Two spare openings in the front wall of a rover are shut by plates until someone needs them. Between plate and wall goes a seal against blown sand. Datum: the middle of the opening.

- Opening 46 × 24 with 3 mm corners, in 1.5 mm unpainted sheet
- Cover: a stiff 2 mm plate, 70 × 45, with four M3 screws on 61 × 36
- Nothing may stand out beyond the cover
- Screws are tightened by hand tool into nuts behind the sheet, so the seal must not need much force
- Taken off and put back several times
- Four a year

Flat faces on both sides mean a flat ring will seal. I cut it by laser from 1 mm sheet of soft closed-cell EPDM, so no cutting die has to be made for four pieces.

It follows the cover's outline and the opening's edge, which leaves a band 12 mm wide at the ends and 10.5 along the sides. The screws pass through the band in 3.4 mm holes. These keep 2.8 mm to the outer edge and 9 to the opening, so there is unbroken rubber inside every screw, and sand that gets in at a screw can't creep on to the opening. The ring doesn't close the thread itself, which leads through the nut into the box: medium threadlocker fills it, anew at each refitting.

Fitted, it is squeezed from 1 mm to 0.8. A fifth is enough to take up the sheet's unevenness, and the thin wall isn't drawn out of flat between the screws. At 25 kPa at most, the ring's 2010 mm² need about 50 N, or 13 N for each screw. The screws are turned 0.4 of a turn past first touch, which is 0.2 mm, and no further.

Solid rubber must not be used. It keeps its volume, so at this squeeze it would bulge about 1.4 mm out of its edges, past the cover. With a modulus of 3 MPa it would also need at least 0.2 × 3 × 2010 = 1.2 kN, and far more where friction holds its faces; that bends cover and wall between the screws. The closed-cell ring stands being refitted several times; one that stays flat when the cover comes off is replaced.

The part in FreeCAD (millimetres):

```python
"""Port gasket."""

import FreeCAD as App
import Part
from FreeCAD import Vector

PLATE = (70, 45)
PLATE_HOLES = (61, 36)
PORT = (46, 24)
PORT_GASKET_T = 1
CLEAR = {2.5: 2.9, 3: 3.4, 4: 4.5, 5: 5.5, 6: 6.6, 8: 9}


def corners(size, centre=(0, 0)):
    return [(centre[0] + i * size[0] / 2, centre[1] + j * size[1] / 2) for i in (-1, 1) for j in (-1, 1)]


def holes(points, d, depth):
    return [Part.makeCylinder(d / 2, depth, Vector(x, y, 0)) for x, y in points]


def brick(size, z0, z1, r):
    box = Part.makeBox(size[0], size[1], z1 - z0, Vector(-size[0] / 2, -size[1] / 2, z0))
    upright = [e for e in box.Edges if e.BoundBox.ZLength > (z1 - z0) / 2]
    return box.makeFillet(r, upright)


def make_port_gasket():
    plate = brick(PLATE, 0, PORT_GASKET_T, r=3)
    port = brick(PORT, 0, PORT_GASKET_T, r=3)
    return plate.cut([port] + holes(corners(PLATE_HOLES), CLEAR[3], PORT_GASKET_T))


result = make_port_gasket()
Part.show(result)
```
